Lamp and measuring optics of a detector, up to 5 kg together, must keep their places to each other although the instrument's floor is only 1.5 mm aluminium sheet; 600 such bases are needed a year. With x from the case's left side and y from its front wall, in mm, the base lies flat on the floor and is held from below by M4 screws at x/y 22/110, 160/110, 36/11 and 160/12, over a foot's nut at 31/57 that stands up 2 mm and is 8.7 across. Lamp house (22.5/17.5, 86/21, 46/79.5) and cell block (135/35, 113/98, 159/68) have M4 threads in their undersides, a filter bracket takes M4 screws from above at 50.4/118.1 and 61.4/113.3 and a reed switch M3 at 57/16.5 and 73/16.5, a drip tray's M4 screws come up at 112/13 and 134/13, and leaks from the cell fall at 123/50.

A thin floor would bend and carry the optics with it. A flat plate of 8 mm is (8 / 1.5)³ = 152 times as stiff as the sheet below, and holds lamp house and cell block on one surface.

It measures 160 x 132 mm and weighs 0.45 kg in aluminium 6061. The outline is laser-cut from plate; the screw holes are drilled in a jig, which sets their places. It is anodised black against stray light before its threads are tapped, so the screws from the floor earth it through bare metal; the countersinks stay bare too, to earth what they hold.

Eight millimetres also gives M4 threads two diameters of depth, so the plate needs no nuts. Lamp house and cell block are screwed on from below. Their six holes are countersunk to 9.2 mm, because a head standing out would lift the plate off the floor.

A 12 mm hole clears the foot's nut for the same reason. Leaks pass through an 8 mm hole.

CAD program (CadQuery, mm):

```python
"""Bench."""

import cadquery as cq

CLEAR = {2: 2.4, 3: 3.4, 4: 4.5}
SUNK_D = {3: 6.9, 4: 9.2}
WIDTH = 284
FEET = [(x, y) for x in (31, WIDTH - 31) for y in (57, 378)]
BENCH_T = 8
BENCH_SCREWS = [(22, 110), (160, 110), (36, 11), (160, 12)]
TRAY_X = 123
TRAY_SCREWS = [(TRAY_X - 11, 13), (TRAY_X + 11, 13)]
DRAIN = (TRAY_X, 50)
REED_SCREWS = [(57, 16.5), (73, 16.5)]  # the reed switch lies 10.5 behind a magnet on the case's lamp door when that is shut, so the lamp is out before a finger fits the door's gap
ARC_XY, CELL_XY = (52, 43), (123, 50)
SPREAD = 24
LAMP_BLOCK_SCREWS = [(-29.5, -25.5), (34, -22), (-6, 36.5)]
WHEEL_R = 26
WHEEL_SCREWS = [(-WHEEL_R - 6, 68), (-WHEEL_R + 6, 68)]
CELL_BLOCK_SCREWS = [(12, -15), (-10, 48), (36, 18)]


def point(place, x=0, y=0, z=0):
    return (place * cq.Location((x, y, z))).toTuple()[0]


ARC, CELL = cq.Location((*ARC_XY, 0)), cq.Location((*CELL_XY, 0))
OBLIQUE = cq.Location((0, 0, 0), (0, 0, 1), -SPREAD)  # y along the lamp's beam
BEAM = ARC * OBLIQUE
BENCH_WHEEL_SCREWS = [point(BEAM, x, y)[:2] for x, y in WHEEL_SCREWS]
BLOCK_SCREWS = [point(place, x, y)[:2] for place, holes in ((ARC, LAMP_BLOCK_SCREWS), (CELL, CELL_BLOCK_SCREWS)) for x, y in holes]

bench = (
    cq.Workplane("XY")
    .box(172 - 12, 135 - 3, BENCH_T, centered=False)
    .translate((12, 3, 0))
    .edges("|Z")
    .fillet(5)
)
bench = (
    bench.faces(">Z")
    .workplane(origin=(0, 0, 0))
    .pushPoints([FEET[0]])
    .hole(12)
    .pushPoints([DRAIN])
    .hole(8)
    .pushPoints(BENCH_SCREWS + TRAY_SCREWS + BENCH_WHEEL_SCREWS)
    .hole(4)
    .pushPoints(REED_SCREWS)
    .hole(3)
)
# The block screws are sunk from below; the YX plane faces down, with its x along y
bench = (
    bench.copyWorkplane(cq.Workplane("YX"))
    .pushPoints([(y, x) for x, y in BLOCK_SCREWS])
    .cskHole(CLEAR[4], SUNK_D[4], 90)
)

result = bench
```
